- Turns with a milling spindle at 10,000 rpm and separates the front bearing's oil mist from a sump ahead of it, without rubbing.
- It also passes the clamping force from a nut to the bearing. The nut's flat face, 48 to 66.5 mm across, is the datum. The bearing's inner ring, 50 mm bore and 59.8 mm outside, starts 13.5 mm behind it.
- The shaft inside is 50.002 mm.
- A fixed cover surrounds it with a 73 mm bore, from 2.5 mm ahead of the datum back to the bearing.
- A 3 mm oil return port opens in that bore 10.5 mm behind the datum, and must stay open to the bearing.
- Seal air at 1 bar arrives from the sump side.
- Yearly need: 300.

Two jobs give it two diameters. The first 8.5 mm is 72.5 mm across, leaving a 0.25 mm gap to the cover. Two grooves, each 2 mm wide and cut down to 68 mm, divide it into three lands, so leaking air or oil must pass three throttles.

The last 5 mm steps down to 59 mm. This leaves an open ring-shaped space in front of the return port, and the end presses on the bearing's inner ring only.

The bore is 50.03 mm, a free fit on the shaft, because the faces do the aligning. Any tilt between them would bend the bearing ring, so both faces are ground.

It is turned from 42CrMo4 tube and nitrided, which hardens the clamped faces with little distortion.

CAD program (build123d, mm):

```python
"""Labyrinth ring."""

from collections import namedtuple
from build123d import *

Groove = namedtuple("Groove", "mouth root z width")
EDGE = 0.5
GAP = 0.5  # of the labyrinth, on diameter: 0.25 on each side
BEARING_BORE = 50
ABUTMENT_D = 59
RING_BORE = BEARING_BORE + 0.03  # of what is clamped with the inner rings
NOSE_NUT_Z = 11.5
FRONT_PAIR_Z = 45
SPIGOT_BORE = 73
NOSE_NUT_L = 20
LABYRINTH_Z = NOSE_NUT_Z + NOSE_NUT_L
LABYRINTH_D, LABYRINTH_T, LABYRINTH_L = SPIGOT_BORE - GAP, 8.5, FRONT_PAIR_Z - LABYRINTH_Z
LABYRINTH_GROOVES = [Groove(LABYRINTH_D, 68, z, 2) for z in (1.5, 5)]


def sleeve(d, z0, z1, edge=EDGE):
    return [(d, z0, edge), (d, z1, edge)]


LABYRINTH_RING = (
    [*sleeve(LABYRINTH_D, 0, LABYRINTH_T), (ABUTMENT_D, LABYRINTH_T), (ABUTMENT_D, LABYRINTH_L, EDGE)],
    sleeve(RING_BORE, 0, LABYRINTH_L))


def half_section(outside, inside):
    corners = [*outside, *reversed(inside)]
    with BuildSketch(Plane.XZ) as sketch:
        Polygon(*[(d / 2, z) for d, z, *_ in corners], align=None)
        for d, z, *edge in corners:
            if edge:
                chamfer(sketch.vertices().sort_by_distance((d / 2, z))[0], edge[0])
    return sketch.sketch


def cut_grooves(*grooves):
    for mouth, root, z, width in grooves:
        low, high = sorted((mouth, root))
        revolve(half_section([(high, z), (high, z + width)], [(low, z), (low, z + width)]), Axis.Z, mode=Mode.SUBTRACT)


with BuildPart() as ring:
    revolve(half_section(*LABYRINTH_RING), Axis.Z)
    cut_grooves(*LABYRINTH_GROOVES)

result = ring.part
```
